- Job: hold the battery pack of a robotic mower down in its tub, also when the mower hits a wall or is tipped over.
- Datum: the tub's inner floor, under the pack's middle; x along the mower, y across, z up.
- Pack: 48 (x) x 112 (y) x 76 mm, its top edges chamfered by 1.5, 0.9 kg. It stands on a foam pad 40 x 100 mm and 4.2 thick, which should be squeezed to 3, so its top lies at z 79.
- Tub: two bosses at y ±70, tops at z 13, with pilot holes for 4.2 mm thread-forming screws.
- Room: x ±30 up to z 67, ±25 above that; nothing higher than z 90.
- Load: 10 g on the pack, 88 N, upward. Sideways loads go into a frame 14 high round the pack's foot.
- The pack warms up while charging at 7 A.
- Dry inside; 8,000 a year.

The pack needs a firm hold from above, two fixing points and a way out for its warmth. A strap over the pack does this in one piece. I mould it in PA6-GF30, which stays stiff when warm.

The strap is 3 mm thick throughout. Its underside lies at z 79, so the two screws pull the pad down to 3 mm, and the pad's spring keeps the pack from rattling. At 88 N each screw carries 44 N, and half of the pad's push besides. Soft foam squeezed by 29% presses with some 0.015 to 0.035 N/mm², so with 60 to 140 N on 40 x 100 mm; that makes 74 to 114 N a screw. A 4.2 x 13 screw, 10 mm deep in its boss, holds several times that.

The legs lean in by about 4°, from 6 mm clear of the pack at the feet to 1 mm at the top. That guides the strap over the pack and lets the mould open straight up without slides. The strap is 51 mm long at its feet and tapers 1.5° a side, which keeps it inside the narrower room above.

A 24 x 76 mm window in the top lets the warmth out. The feet have 4.8 mm holes.

The model, in build123d:

```python
"""Battery bracket. x counts to the rear from the mower's steering axis, z up from the ground: the brief's datum lies at x 83, z 77."""

import math
from functools import cache
from build123d import *

REAR_AXLE = -10
WALL = 3
DRAFT = 1.5
CLEAR = 4.8
REAR_WHEEL = dict(radius=105, cover=85, notch=11, lugs=16, face=185)
REAR_TUB = dict(plan=[(-98, 105, 20), (-66, 128, 20), (48, 128, 20), (122, 82, 16)], floor=74, rim=146, axle=REAR_AXLE, wheel=REAR_WHEEL,
                lugs=[(-109, 55), (-56, 139), (36, 139), (94, 112), (133, 30)], bolts=[], lug_hole=CLEAR, lug_depth=12)
BATTERY, BATTERY_X, BATTERY_PAD, BATTERY_SCREW = (48, 112, 76), 83, 3, 70  # 5S2P pack of 21700 cells


def slope(angle):
    return math.tan(math.radians(angle))


def facing(half):
    """An end view (y, z, radius) from its right half."""
    return [*half, *[(-p[0], *p[1:]) for p in reversed(half) if p[0]]]


def oblong(x0, x1, y0, y1, radius=0):
    return [(x0, y0, radius), (x1, y0, radius), (x1, y1, radius), (x0, y1, radius)]


def outline(corners, grow=0, z=0):
    """A closed line through corners (x, y, radius), moved outward by grow."""
    spots = [Vector(c[0], c[1], z) for c in corners]
    count = len(spots)
    sense = math.copysign(1, sum(spots[k - 1].cross(spots[k]).Z for k in range(count)))
    bends = []
    for k, spot in enumerate(spots):
        before, after = spot - spots[k - 1], spots[(k + 1) % count] - spot
        a, b = before.normalized(), after.normalized()
        turn = math.atan2(a.cross(b).Z, a.dot(b))
        half = abs(math.tan(turn / 2))
        radius = min(corners[k][2], 0.48 * min(before.length, after.length) / half) if len(corners[k]) > 2 and half > 1e-6 else 0
        radius = radius and max(radius + grow * sense * math.copysign(1, turn), 0.3)
        tip = spot + (a + b).cross(Vector(0, 0, sense)) * (grow / (1 + a.dot(b)))
        middle = tip + (b - a).normalized() * radius * (1 / math.cos(turn / 2) - 1) if radius else None
        bends.append((tip - a * radius * half, middle, tip + b * radius * half))
    edges = []
    for k, (start, middle, end) in enumerate(bends):
        edges.append(Edge.make_line(bends[k - 1][2], start))
        if middle is not None:
            edges.append(Edge.make_three_point_arc(start, middle, end))
    return Wire(edges)


def stack(corners, levels):
    """An outline carried through levels (z, grow)."""
    return Solid.make_loft([outline(corners, grow, z) for z, grow in levels], ruled=True)


def prism(corners, z0, z1, grow=0, draft=0):
    """An outline from z0 to z1; with draft it narrows toward z1."""
    if draft:
        return stack(corners, [(z0, grow), (z1, grow - abs(z1 - z0) * slope(draft))])
    return Solid.extrude(Face(outline(corners, grow, z0)), (0, 0, z1 - z0))


def along(corners, x0, x1, grow=0, draft=0):
    """An end view (y, z, radius) from x0 to x1."""
    return Plane.YZ * prism(corners, x0, x1, grow, draft)


def peg(x, y, d, z0, z1, draft=0):
    """A round of diameter d at z0; with draft it narrows toward z1."""
    plane = Plane((x, y, z0), x_dir=(1, 0, 0), z_dir=(0, 0, z1 - z0))
    if draft:
        return Solid.make_cone(d / 2, d / 2 - abs(z1 - z0) * slope(draft), abs(z1 - z0), plane)
    return Solid.make_cylinder(d / 2, abs(z1 - z0), plane)


STRAP_FOOT, STRAP_TOP = (REAR_TUB["floor"] + WALL + z for z in (13, BATTERY_PAD + BATTERY[2]))


def strap_room():
    """The room under the battery bracket."""
    return along(facing([(BATTERY[1] / 2 + 6, STRAP_FOOT - 1), (BATTERY[1] / 2 + 1, STRAP_TOP, 2)]), BATTERY_X - 99, BATTERY_X + 99)


@cache
def make_battery_bracket():
    (long, wide, _), foot, top = BATTERY, STRAP_FOOT, STRAP_TOP
    strap = facing([(BATTERY_SCREW + 9, foot), (BATTERY_SCREW + 9, foot + WALL), (wide / 2 + 8.7, foot + WALL, 1), (wide / 2 + 3.8, top + WALL, 5)])
    with BuildPart() as bracket:
        add(along(strap, BATTERY_X - long, BATTERY_X + long) - strap_room())
        add(prism(oblong(BATTERY_X - long / 2 - 1.5, BATTERY_X + long / 2 + 1.5, -BATTERY_SCREW - 7, BATTERY_SCREW + 7), foot, top + 5, draft=DRAFT), mode=Mode.INTERSECT)
        add([peg(BATTERY_X, y, CLEAR, foot, foot + WALL) for y in (-BATTERY_SCREW, BATTERY_SCREW)], mode=Mode.SUBTRACT)
        add(prism(oblong(BATTERY_X - 12, BATTERY_X + 12, -38, 38, 6), top, top + WALL), mode=Mode.SUBTRACT)  # lets the pack's warmth out
    return bracket.part


result = make_battery_bracket()
```
